This sheet is stacked into the core of a ten-pole servo rotor, which carries magnets and passes 3.82 N m to the shaft. The core is 27 mm long in two equal halves, on a 19.93 mm seat with one keyway 3.05 wide whose floor is 8.65 mm from the axis. Each half carries ten magnets that fit a radius of 18 mm and span 32.5° each, and the two magnet rows must stand 3° apart. The field in the core is almost steady. We need 1,080,000 sheets a year, and they should leave the press as packs that can be handled.

With a steady field, thin low-loss sheet would buy nothing, so I choose 0.5 mm M400-50A; 27 sheets make each half. A progressive die stamps and stacks them. Five half-sheared locks, 2 mm across at radius 14.5, press 0.02 mm tight into the next sheet. If every sheet had these pegs, the first sheet of a pack would lock onto the pack before it and the press would deliver one unbroken column. So the die has a second stroke for that first sheet, one in 27, which pierces the five locks right through as 2 mm holes. The second sheet's pegs, 0.25 mm long, press into these holes as tightly and don't reach through. The program builds the pierced sheet as `first_sheet` and the other 26 as `result`.

The ring is 36 mm outside and 20 in the bore, with room for retaining compound on the seat. Ten nibs, 1 mm wide and 0.6 high, stand in the gaps between magnets, which are 3.5° or 1.1 mm wide, and space them during gluing.

A tab 3 mm wide and 1.2 high enters the keyway. It sits 1.5° off a magnet's centre line. When the second pack is turned over, its tab falls on the other side, so the rows end up 3° apart and one die serves both. At peak torque the tabs see about 3.82 / 0.0094 = 406 N, under 20 N/mm² along the core even without the bond.

The part in CadQuery (millimetres):

```python
"""Rotor lamination."""

from math import cos, radians, sin
import cadquery as cq

LOCK_SHARE, LOCK_FIT = 0.5, 0.02  # pegs sheared through that share of a sheet, by which the dies stack their packs
ROTOR_LOCK_R = 14.5
ROTOR_LOCK_D = 2
POLES, ROW_OFFSET = 10, 3
ROTOR_SHEET_T = 0.5
CORE_D = 36
CORE_BORE_D = 20
TAB_W, TAB_H = 3, 1.2  # half the offset from a pole: the second of the two like packs is turned over


def polar(radius, angle):
    return radius * cos(radians(angle)), radius * sin(radians(angle))


def circle_of(radius, count, start=0):
    return [polar(radius, start + 360 * k / count) for k in range(count)]


ROTOR_LOCKS = circle_of(ROTOR_LOCK_R, POLES // 2)
NIB_W, NIB_H = 1, 0.6  # they space the magnets


def interlocked(blank, thickness, places, diameter):
    """A sheet with half-sheared locks: a pit above, and a peg below that is tight in the next sheet's pit."""
    depth = LOCK_SHARE * thickness
    pits = (
        cq.Workplane("XY", origin=(0, 0, thickness))
        .pushPoints(places)
        .circle(diameter / 2)
        .extrude(-depth)
    )
    pegs = (
        cq.Workplane("XY")
        .pushPoints(places)
        .circle((diameter + LOCK_FIT) / 2)
        .extrude(-depth)
    )
    return blank.cut(pits).union(pegs)


def rounded_plate(length, width, radius):
    return (
        cq.Workplane("XY")
        .rect(length, width)
        .extrude(ROTOR_SHEET_T)
        .edges("|Z")
        .fillet(radius)
        .val()
    )


nib = rounded_plate(2 * NIB_H, NIB_W, 0.25)
tab = rounded_plate(2 * TAB_H, TAB_W, 0.3)

blank = (
    cq.Workplane("XY")
    .circle(CORE_D / 2)
    .circle(CORE_BORE_D / 2)
    .extrude(ROTOR_SHEET_T)
    .polarArray(CORE_D / 2, 180 / POLES, 360, POLES)
    .eachpoint(lambda loc: nib.moved(loc), combine=True)
    .polarArray(CORE_BORE_D / 2, ROW_OFFSET / 2, 360, 1)
    .eachpoint(lambda loc: tab.moved(loc), combine=True)
)

result = interlocked(blank, ROTOR_SHEET_T, ROTOR_LOCKS, ROTOR_LOCK_D)
```
